A toy robot's foot rocks ±25° about its ankle servo. The servo drives one lug of the foot; this part is the free pivot in the other lug.

Measure along the pivot's axis from midway between the foot's two lugs. The servo's face is at 10.8 mm. From it stands a post of glass-filled nylon, 4.2 mm thick, that ends at 14.7 and takes a screw with a 5.4 mm flange. The foot's lug has a toothed socket from 15 to 17.2: 16 teeth, 9 mm across the tips and 7.7 across the roots. From there to 19.5 it is a plain 10 mm hole, and the pivot goes in from that side.

With the whole robot on its toe the post takes about 20 N. There is no upkeep and no oil. We need 60,000 a year.

All the movement should happen on the post, because the lug's teeth would wear if the pivot crept in them. So the outside is keyed with the same 16 teeth, 0.05 mm smaller all round, and the bore runs free at 4.4 mm on the 4.2 mm post.

Acetal slides dry on glass-filled nylon. The plain part of the bore is 3.2 mm long, so the pressure is 20 / (4.2 x 3.2) = 1.5 MPa.

A 9.8 mm head stops on the step at 17.2. A slimmer neck reaches in to 11.0, 0.2 mm off the servo's face. The screw's head sits in a 6.2 mm well whose floor is at 14.5. The post ends 0.2 mm above that floor, so the screw tightens on the post and leaves the pivot free to turn. The tooth ends are bevelled to find the socket. It is injection moulded and the bore drilled.

CAD program (build123d, mm):

```python
"""Ankle idler."""

import math
from build123d import *

DRAFT = 0.7  # degrees
COVER_FACE = -10.8
TOP_FACE = 12.2
POST_D, POST_END = 4.2, -14.7  # the idler's pivot
RUNNING = 0.05
IDLING = 0.2
PRESS = 0.04
SPLINE_TEETH, SPLINE_D, SPLINE_ROOT, SPLINE_END = 20, 4.8, 4.3, 14.8  # micro servo spline, 20 teeth on 4.8
YOKE_GAP = 15
OVAL_FLOOR = 17.2
HORN_SEAT, IDLER_WELL = 18, 6.2
TIGHT = 0.08  # of a horn in its yoke or foot, across
CLEAR = 2.3
LUG_OUT = 19.5
PLUG_D = 10
PLUG_SPLINE = (16, 9, 7.7)  # teeth, tip and root diameter between an ankle hub and its lug


def point(a, b, level, axis):
    return Vector(*{"z": (a, b, level), "x": (level, a, b), "y": (a, level, b)}[axis])


def bends_of(corners):
    """For each corner: its place, its radius, the ways in and out, and the angle that the outline turns by."""
    spots = [Vector(*c[:2]) for c in corners]
    for k, (spot, corner) in enumerate(zip(spots, corners)):
        into, out = (spot - spots[k - 1]).normalized(), (spots[(k + 1) % len(spots)] - spot).normalized()
        yield spot, corner[2] if len(corner) > 2 else 0, into, out, math.atan2(into.cross(out).Z, into.dot(out))


def inset(corners, by):
    bends = list(bends_of(corners))
    hand = math.copysign(1, sum(b[4] for b in bends))
    moved = []
    for spot, r, into, out, turn in bends:
        spot += Vector(0, 0, hand).cross(into + out) * (by / (1 + into.dot(out)))
        moved.append((spot.X, spot.Y, r and max(r - by * math.copysign(1, turn * hand), 0.2)))
    return moved


def outline(corners, level=0, axis="z"):
    """A sketch through corners (a, b, radius), square to an axis."""
    arcs = []
    for spot, r, into, out, turn in bends_of(corners):
        run, sag = r * math.tan(abs(turn) / 2), r / math.cos(turn / 2) - r
        spots = [spot - into * run, spot + (out - into).normalized() * sag, spot + out * run] if r else [spot]
        arcs.append([point(p.X, p.Y, level, axis) for p in spots])
    edges = []
    for arc, following in zip(arcs, arcs[1:] + arcs[:1]):
        if len(arc) == 3:
            edges.append(Edge.make_three_point_arc(*arc))
        if (following[0] - arc[-1]).length > 1e-6:
            edges.append(Edge.make_line(arc[-1], following[0]))
    return Face(Wire(edges))


def skin(sketches, ruled=False):
    return Solid.make_loft([s.outer_wire() for s in sketches], ruled)


def prism(corners, start, end, draft=0, axis="z"):
    """An outline at start, drawn along an axis to end, where draft has made it smaller."""
    if not draft:
        return Solid.extrude(outline(corners, start, axis), point(0, 0, end - start, axis))
    return skin([outline(corners, start, axis), outline(inset(corners, abs(end - start) * math.tan(math.radians(draft))), end, axis)], ruled=True)


def post(d, start, end, draft=0, axis="z"):
    """The same for a circle; 45 degrees of draft make a lead-in."""
    plane, high = Plane(point(0, 0, start, axis), z_dir=point(0, 0, end - start, axis)), abs(end - start)
    return Solid.make_cone(d / 2, d / 2 - high * math.tan(math.radians(draft)), high, plane) if draft else Solid.make_cylinder(d / 2, high, plane)


class Prism(BasePartObject):
    def __init__(self, *sizes, mode=Mode.ADD, **more):
        super().__init__(prism(*sizes, **more), mode=mode)


class Post(BasePartObject):
    def __init__(self, *sizes, mode=Mode.ADD, **more):
        super().__init__(post(*sizes, **more), mode=mode)


CUT = Mode.SUBTRACT


def polar(r, angle):
    return Vector(r * math.cos(angle), r * math.sin(angle))


def spline(count=SPLINE_TEETH, tip=SPLINE_D, root=SPLINE_ROOT, play=0):
    return [tuple(polar((root if k % 2 else tip) / 2 + play, k * math.pi / count))[:2] for k in range(2 * count)]


def horn_bore(end, well):
    """The spline's socket, a press fit, the screw's hole and the well for its head."""
    return [prism(spline(play=-PRESS / 2), TOP_FACE, SPLINE_END), post(SPLINE_D + 0.6, TOP_FACE + 0.2, TOP_FACE + 0.7, 45), post(CLEAR, SPLINE_END, HORN_SEAT), post(well, HORN_SEAT, end, -1)]


def idler_bore(end):
    """The bore runs on the post; the screw's flange keeps the idler on it."""
    return [post(POST_D + IDLING, -COVER_FACE, -POST_END), post(POST_D + IDLING + 0.6, 0.2 - COVER_FACE, 0.5 - COVER_FACE, 45), post(IDLER_WELL, -POST_END - IDLING, end, -DRAFT)]


idler = True

with BuildPart() as hub:
    Post(PLUG_D - 0.2, OVAL_FLOOR, LUG_OUT)
    chamfer(hub.edges().group_by(Axis.Z)[-1], 0.3)
    Prism(spline(*PLUG_SPLINE, play=-RUNNING if idler else TIGHT / 2), OVAL_FLOOR, YOKE_GAP)
    add(post(PLUG_D, YOKE_GAP, YOKE_GAP + 0.6).cut(post(PLUG_SPLINE[2] + 0.2, YOKE_GAP, YOKE_GAP + 0.6, -45)), mode=CUT)  # lead-in
    Post(PLUG_SPLINE[2] - 0.2, YOKE_GAP, 0.2 + (-COVER_FACE if idler else TOP_FACE), 1)
    add(idler_bore(LUG_OUT) if idler else horn_bore(LUG_OUT, IDLER_WELL), mode=CUT)

result = hub.part
```
